- Role: gives metal to remove when a motor's rotor is balanced at its rear end.
- Datum: rear face of the rotor's copper end ring, measuring backwards.
- Shaft: steel, ground seat 18.04 across, running 7 mm back from the datum and then tapering down.
- The rear bearing begins at 16 mm.
- The finished rotor is pushed through a 30 mm stator bore.
- Speed 24,000 rpm; it must never shift on the shaft.
- Rotor temperature about 130 °C.
- Make 5,000 a year.

A shrink fit holds the ring without screws or keys that would upset the balance. The bore is 18.00, so it is 0.04 tight. This works the bore hard: 210,000 × 0.04 / 18 = 467 MPa between hoop and radial stress. Plain carbon steel would be near yield, so I use quenched and tempered 42CrMo4.

Spin hardly loosens it. At 24,000 rpm the bore's hoop stress is about 9 MPa, which opens it by less than 0.001 mm. Shaft and ring are both steel, so common warming does not change the fit.

It is 28 across, to pass the 30 mm bore with 1 mm a side, and 7 long, to fill the ground seat. Taking 0.1 g off at radius 12 corrects 1.2 g mm.

It is simply turned from bar. Chamfers of 0.25 in the bore help it start on the shaft.

The part in build123d (millimetres):

```python
"""Balance ring."""

from math import dist
from build123d import *

EDGE = 0.5
ROTOR_BORE = 18
BALANCE_D = 28
BALANCE_L = 7


def chamfered(rows):
    """(radius, z) corners from (diameter, z) rows; a third number chamfers that corner."""
    points, corners = [(row[0] / 2, row[1]) for row in rows], []
    for i, (row, p) in enumerate(zip(rows, points)):
        if len(row) == 2:
            corners.append(p)
            continue
        for q in (points[i - 1], points[(i + 1) % len(points)]):
            corners.append(tuple(a + (b - a) * row[2] / dist(p, q) for a, b in zip(p, q)))
    return corners


def half_section(*rows):
    """The section of a turned piece, ready to revolve."""
    with BuildSketch(Plane.XZ) as sketch:
        Polygon(*chamfered(rows), align=None)
    return sketch.sketch


with BuildPart() as ring:
    revolve(half_section((ROTOR_BORE, 0, EDGE / 2), (BALANCE_D, 0, EDGE), (BALANCE_D, BALANCE_L, EDGE), (ROTOR_BORE, BALANCE_L, EDGE / 2)))

result = ring.part
```
